Job: hold the outer ring of a transfer cart's deck above its body. Four posts do it, so we need 120 a year.

Datum is the top of the steel shelf on which the post stands. The shelf is 4 mm thick, has a 12.5 mm hole on the post's axis, and is backed by an upright plate just below. The ring's underside is 126 mm above the datum. The ring is 8 mm thick, and an M8 x 20 countersunk screw comes down through it on the same axis. The deck must come off for service.

Count on 2.5 kN downwards and, when the loaded cart brakes, 375 N sideways at the top. A cable duct passes 23 mm from the axis. The ring's screw holes wander by a few tenths after welding, and the post has to cope with that.

The side force sets the load: 375 N x 126 mm = 47 N m at the foot. A round bar of 40 mm takes that with 7.5 MPa, and 2.5 kN of weight adds about 2. So strength doesn't decide the diameter. I want a broad, square-faced foot that stands upright by itself for welding, and 40 mm still leaves 3 mm to the duct.

I take bright S235 bar, saw it and turn it to length. A spigot of 12 x 3 mm drops into the shelf's hole with 0.25 mm all round and places the post without a jig. It is shorter than the shelf is thick, so it doesn't touch the plate below.

The M8 thread is cut only after welding, spotted through the ring, so that it lies where the ring's hole really is. The hole is 28 mm deep, and the screw reaches 12 mm into it.

CAD program (CadQuery, mm):

```python
"""Rim post."""

import cadquery as cq

HEIGHT = 500
PLATE = 6
SKIRT_TOP = 360
HATCH_LEDGE_T = 8
POST_D, POST_THREAD, POST_SPIGOT, POST_SPIGOT_H = 40, 28, 12, 3  # the spigot places a post for welding; it is tapped afterwards, spotted through the piece that it carries
WALL_TOP = HEIGHT - PLATE - HATCH_LEDGE_T
height = WALL_TOP - SKIRT_TOP
thread = 8

result = (
    cq.Workplane("XY")
    .circle(POST_D / 2)
    .extrude(height)
    .faces("<Z")
    .workplane()
    .circle(POST_SPIGOT / 2)
    .extrude(POST_SPIGOT_H)
    .faces("<Z")
    .edges()
    .chamfer(0.5)
    .faces(">Z")
    .workplane()
    .hole(thread, POST_THREAD)
)
```
